Two 3 mm ABS half-shells meet on the upright centre plane of a robot's tower, and near the foot, 416 mm above the floor, both are held by one shoulder screw. Its shoulder, 5 mm thick and 6 mm long, starts on a standoff whose end is 205 mm ahead of the tower's centre. This piece links one shell to that screw. The shell's inner face is about 12 mm further forward at the seam and leans back by 14 degrees. The other shell has a lug of its own, 2.95 mm thick, which lies in front of this one under the screw's head. Warm shells creep up or down by 1.5 mm and must not be clamped. A hand may pull with 50 N. 100 a year.

The piece has a pad bonded inside its own shell and a tongue that crosses the seam to the screw. The pad follows the leaning, curved skin, which sintered PA12 gives without a tool. It is 24 mm high and starts 10 mm from the seam, so it stays clear of the standoff.

The tongue lies directly on the standoff and is 2.3 mm thick. With the other lug that makes 5.25 mm under a 6 mm shoulder, so the screw can be tight while the shells still slide. Lugs straight from sintering can each come out 0.3 mm too thick. These two then make 5.85 mm and stay free by 0.15 mm, without filing; with a tongue as thick as the other lug they would make 6.5 mm, and the screw would clamp them. The price is looseness: at the drawn sizes the lugs have 0.75 mm of play along the screw. An upright slot, 5.3 mm wide with 3 mm between its end centres, lets the shell creep 1.5 mm each way but holds it sideways. The tongue runs 8 mm past the seam, to leave material round the slot. At 50 N, its root 10 mm from the screw sees 500 / 21 = 24 MPa, or 500 / 16 = 31 MPa if the tongue comes out 0.3 mm too thin; sintered PA12 breaks at about 45 MPa.

CAD program (CadQuery, mm):

```python
"""Foot inner tab."""

import math
import cadquery as cq

DRAFT = 0.055
TOWER_WALL = 3
TOWER_X, TOWER_Y = 85, 168  # half width and half length at waist and head
FOOT_Z, FOOT_X, FOOT_Y, FLARE_BOTTOM, FLARE_X_TOP, WAIST_Z = 345, 143, 238, 235, 700, 745
BAY_HALF = 68  # half width of the channel through the right flare
SEAM_Z = (416, 724, 1232, 1703)
SEAM_STANDOFFS = (140, 90, 20, 15)
# This tongue and the other lug of 2.95 stay free under the screw's shoulder of 6, even if each is sintered 0.3 too thick
SEAM_TAB, SEAM_TAB_HOLE, GROWTH = (8, 28, 24, 2.3), 5.3, 1.5  # reach past the seam, length, height, thickness; play for the warm covers
POST = (60, 30)
POST_Y = 50
POST_FACE = POST_Y + POST[1] / 2


def slab(x0, x1, y0, y1, z0, z1):
    """A block between these bounds."""
    return cq.Workplane(origin=(x0, y0, z0)).box(x1 - x0, y1 - y0, z1 - z0, centered=False)


def tower_section(z, inset):
    """Half the tower's outline: a flat side between two noses, with draft at the seam."""
    (half_x, half_y, full), (next_x, next_y, _) = flare(z), flare(z + 1)
    step, past = half_x - TOWER_X, 6 + inset
    run = 6 + 0.1 * step
    blend = 8 * math.tanh(math.hypot(step, run) / 25)
    half_x, half_y = half_x - inset * math.hypot(1, half_x - next_x), half_y - inset * math.hypot(1, half_y - next_y)
    start, full = BAY_HALF + run + blend, full + inset * (full - 2) / 90  # a fuller inside keeps the wall even
    oval = [(math.cos(math.radians(a)) ** (2 / full), math.sin(math.radians(a)) ** (2 / full)) for a in (0, 14, 30, 46, 62, 78)]
    nose = [*((half_x * u, start + (half_y - start - DRAFT * half_x * u) * v) for u, v in oval), (-past, half_y + DRAFT * past)]
    return (
        cq.Workplane(origin=(0, 0, z))
        .moveTo(half_x, -start)
        .lineTo(half_x, start)
        .spline(nose, tangents=[(0, 1), (-1, DRAFT)])
        .lineTo(-past, -nose[-1][1])
        .spline([(x, -y) for x, y in reversed(nose)], tangents=[(1, DRAFT), (0, 1)])
        .close()
        .val()
    )


def flare(z):
    """Half width, half length and fullness of the tower at this height."""
    down = lambda start: max(start - z, 0) / (start - FOOT_Z)
    ease = lambda t, k: (math.hypot(t, k) - k) / (math.hypot(1, k) - k)
    return (TOWER_X + (FOOT_X - TOWER_X) * ease(down(FLARE_X_TOP), 0.5), TOWER_Y + (FOOT_Y - TOWER_Y) * ease(down(WAIST_Z), 0.6),
            1.9 + 0.65 * ease(down(WAIST_Z), 0.6))


def flare_body(inset=0):
    """The right half of the flared foot."""
    sections = [tower_section(FLARE_BOTTOM + (WAIST_Z - FLARE_BOTTOM) * k / 17, inset) for k in range(18)]
    return cq.Workplane(obj=cq.Solid.makeLoft(sections))


level = 0

(past, length, height, thick), z, seat_y = SEAM_TAB, SEAM_Z[level], POST_FACE + SEAM_STANDOFFS[level]
inset = TOWER_WALL + 0.1
bottom, top = z - height / 2, z + height / 2

slot = (
    cq.Workplane("XZ")
    .center(0, z)
    .slot2D(2 * GROWTH + SEAM_TAB_HOLE, SEAM_TAB_HOLE, 90)
    .extrude(FOOT_Y, both=True)
)

result = (
    slab(past + 2, length, seat_y - thick, seat_y + 20, bottom, top)
    .intersect(flare_body(inset))
    .union(slab(-past, past + 2, seat_y, seat_y + thick, bottom, top))
    .cut(slot)
)
```
